Pad for a steel bar that rests on a horse's gums while its incisors are treated.

- The bar is 6 mm thick and runs from 10 mm in front of its pin line to 17.3 mm behind it, with 0.6 mm edge radii.
- Seen from the front it is waved: level at the middle, with a crest about 6 mm high 28 mm to each side, bent to 28 mm radii, and flat again beyond about 55 mm.
- From 62 mm either side of the middle, the bar's ends must stay bare to fit their holders.
- The pad is fitted to the finished bar.
- Bites of up to 3,800 N press on its broad faces, which should be smooth.
- It must not shift along the wave, and gets wet with saliva.
- 3,000 a year.

Leather suits this pad: it is kind to the gum, and when damp it can be stretched over a last to take the bar's wave. A flat-cut wrap would pucker at the crests. The formed wave also keeps the sleeve from sliding along the bar.

The leather is 1.5 mm thick with 0.1 mm of play round the steel. It folds round the bar's back edge and closes in front, so it goes on from the side and needs only one seam. The two lips meet 3 mm ahead of the bar and run on flat for another 5 mm, which leaves room for a row of stitches clear of the steel. Both broad faces stay free of seams.

At 116 mm long it ends 58 mm from the middle, 4 mm short of the bare ends on each side.

CAD program (CadQuery, mm):

```python
"""Gum sleeve."""

from math import radians, tan
import cadquery as cq

EAR_T = 6
FRONT = -10
BACK = 17.3
WAVE, WAVE_R = [(0, -1.5), (28, 7.5), (50, 0)], 28  # (y, z) along half a gum bar
SLEEVE_L, SLEEVE_T, SLEEVE_PLAY, SEAM_EDGE = 116, 1.5, 0.1, -18


def wave(half):
    """The middle line of a gum bar, from y = -half to half."""
    points = WAVE + [(half, 0)]
    points = [(-y, z) for y, z in points[:0:-1]] + points
    return cq.Wire.makePolygon([cq.Vector(0, y, z) for y, z in points]).fillet(WAVE_R)


def sleeve_section(wall, front):
    """The room in a sleeve, or with a wall its outside: folded round the bar's back, pinched to a seam in front."""
    back, top, lip = BACK + SLEEVE_PLAY + wall, EAR_T / 2 + SLEEVE_PLAY + wall, SLEEVE_PLAY + wall
    lean = wall * tan(radians(45 / 2))
    half = [(back, top), (FRONT - lean, top), (FRONT - EAR_T / 2 - lean, lip), (front, lip)]
    return half + [(x, -z) for x, z in reversed(half)] + half[:1]


section = (
    cq.Sketch()
    .polygon(sleeve_section(SLEEVE_T, SEAM_EDGE))
    .vertices(">Y or <Y")
    .fillet(SLEEVE_T)
    .reset()
    .polygon(sleeve_section(0, SEAM_EDGE - 1), mode="s")
)
half = SLEEVE_L / 2

path = cq.Workplane(obj=wave(half))
result = cq.Workplane("XZ").workplane(offset=half).placeSketch(section).sweep(path)
```
